Between the gear housing of a robot's wrist and the reducer in front of it lies one plate. It closes the gear room and steadies two fast pinion shafts. Datum: the plate's rear face, on the main axis; x forward, angles from the robot's left toward the top; mm.
- Gear housing at x 0: 234 outside, two 8 mm dowels on circle 214 at 14° and 194°.
- Pinion shafts: 82 above and below the axis. Their front bearings, 32 × 9, start at x 0, and the shafts need 0.2 of end play.
- Reducer: its case, 232 across, seats at x 39. Its pilot, 176 across with an O-ring, reaches back to x 25. Two 8 mm dowels on circle 214 at −14° and 166°.
- Reducer's input shaft: 57.9 across, on the axis, right through.
- Fourteen M8 screws pass through on circle 214: at 0°, 180°, and 18°, 40° and 62° either side of top and bottom.
- Peak torque 3.6 kN·m.

Two round interfaces on one axis make this a lathe job. It is turned from 6061-T6, which is light and has no pores to leak oil. The pinions' seats and the housing's dowel holes follow in one holding on the mill, so the dowels bring these seats into line with those in the housing. The reducer's dowel holes are in the front face and take a second holding.

The reducer's pilot covers radii up to 88 mm and the bearings lie at 66 to 98 mm, so the two overlap when seen along the axis. The bearing seats therefore have to be blind. The pilot's bore is 15 mm deep, which leaves 24 mm of plate. The seats take 9.2 mm of it, and a 26 mm relief, 11 mm deep, keeps the inner ring free. That leaves 13 mm of solid metal.

The seats are 32.01 mm, so the outer rings slide. A 62 mm centre hole clears the input shaft by 2 mm all round. A 30° lead-in, 2.5 mm deep, lets the pilot's O-ring enter uncut.

CAD program (CadQuery, mm):

```python
"""Bearing plate. Here z runs forward along the main axis, which is the robot's axis 4, x to the robot's left and y up. The rear face is at z = -352."""

import math
import cadquery as cq

WRIST_D = 234
SHAFT_OFFSET = 82  # the two rear motors lie this far above and below axis 4
GEAR_SPLIT = -352
GEAR_FRONT = -313


def polar(r, angle):
    return (r * math.cos(math.radians(angle)), r * math.sin(math.radians(angle)))


def circle(d, count, start=0):
    """Places at even steps on a pitch circle."""
    return [polar(d / 2, start + 360 * k / count) for k in range(count)]


def turned(profile):
    """Revolves a profile of (diameter, height) about the z axis."""
    points = [(d / 2, z) for d, z in profile]
    return cq.Workplane("XZ").polyline(points).close().revolve(360, (0, 0, 0), (0, 1, 0))


CLEARANCE = {8: 9}


def dowelled(d, depth):
    """A reamed hole down from z = 0, which ends in the drill's point."""
    core, core_depth = d - 0.2, depth + 0.5
    return turned([(0, 0), (d, 0), (d, -depth), (core, -depth), (core, -core_depth), (0, -core_depth - 0.3 * core)])


def around(d, angles):
    """Places on a pitch circle, at these angles to both sides of the top and of the bottom."""
    return [polar(d / 2, end + side * angle) for end in (90, 270) for angle in angles for side in (1, -1)]


PILOT_D = 176
SLIDING, END_PLAY = 0.01, 0.1  # the play of a sliding ring, and that of a shaft along its axis
BEARINGS = {"6002": (15, 32, 9)}
LEAD, RING_LEAD, LEAD_ANGLE = 1, 2.5, 30  # lead-in of a seat, and of one that an O-ring enters: its depth, and its angle to the axis
WRIST_BOLTS = around(214, (18, 40, 62))
GEAR_BOLTS = circle(214, 2)
GEAR_DOWELS = circle(214, 2, 14)
WRIST_DOWELS = circle(214, 2, -14)
PINION_PLACES = [(0, SHAFT_OFFSET), (0, -SHAFT_OFFSET)]


def lead_in(d, z, depth):
    """The two points of a profile that open a bore at the height z. The depth is negative if the bore lies below."""
    return [(round(d + 2 * abs(depth) * math.tan(math.radians(LEAD_ANGLE)), 2), z), (d, z + depth)]


BORE_D, FLOOR = 62, GEAR_FRONT - 15
EDGE = 0.8

plate = turned([
    (WRIST_D - 2 * EDGE, GEAR_SPLIT),
    (WRIST_D, GEAR_SPLIT + EDGE),
    (WRIST_D, GEAR_FRONT - EDGE),
    (WRIST_D - 2 * EDGE, GEAR_FRONT),
    *lead_in(PILOT_D, GEAR_FRONT, -RING_LEAD),
    (PILOT_D, FLOOR),
    (BORE_D + 2 * EDGE, FLOOR),
    (BORE_D, FLOOR - EDGE),
    (BORE_D, GEAR_SPLIT + EDGE),
    (BORE_D + 2 * EDGE, GEAR_SPLIT),
])

# bearing seats of the two pinions, in the rear face
seat_d = BEARINGS["6002"][1] + SLIDING
seat_depth = BEARINGS["6002"][2] + 2 * END_PLAY
seat = turned([(0, 0), *lead_in(seat_d, 0, LEAD), (seat_d, seat_depth), (26, seat_depth), (26, 11), (0, 11)])
for x, y in PINION_PLACES:
    plate = plate.cut(seat.translate((x, y, GEAR_SPLIT)))

# screw holes
screws = (
    cq.Workplane("XY", origin=(0, 0, GEAR_SPLIT - 1))
    .pushPoints(WRIST_BOLTS + GEAR_BOLTS)
    .circle(CLEARANCE[8] / 2)
    .extrude(GEAR_FRONT - GEAR_SPLIT + 2)
)
plate = plate.cut(screws)

# dowel holes in the rear and front faces
pin = dowelled(8, 11)
rear_pin = pin.mirror("XY")
for x, y in GEAR_DOWELS:
    plate = plate.cut(rear_pin.translate((x, y, GEAR_SPLIT)))
for x, y in WRIST_DOWELS:
    plate = plate.cut(pin.translate((x, y, GEAR_FRONT)))

result = plate
```
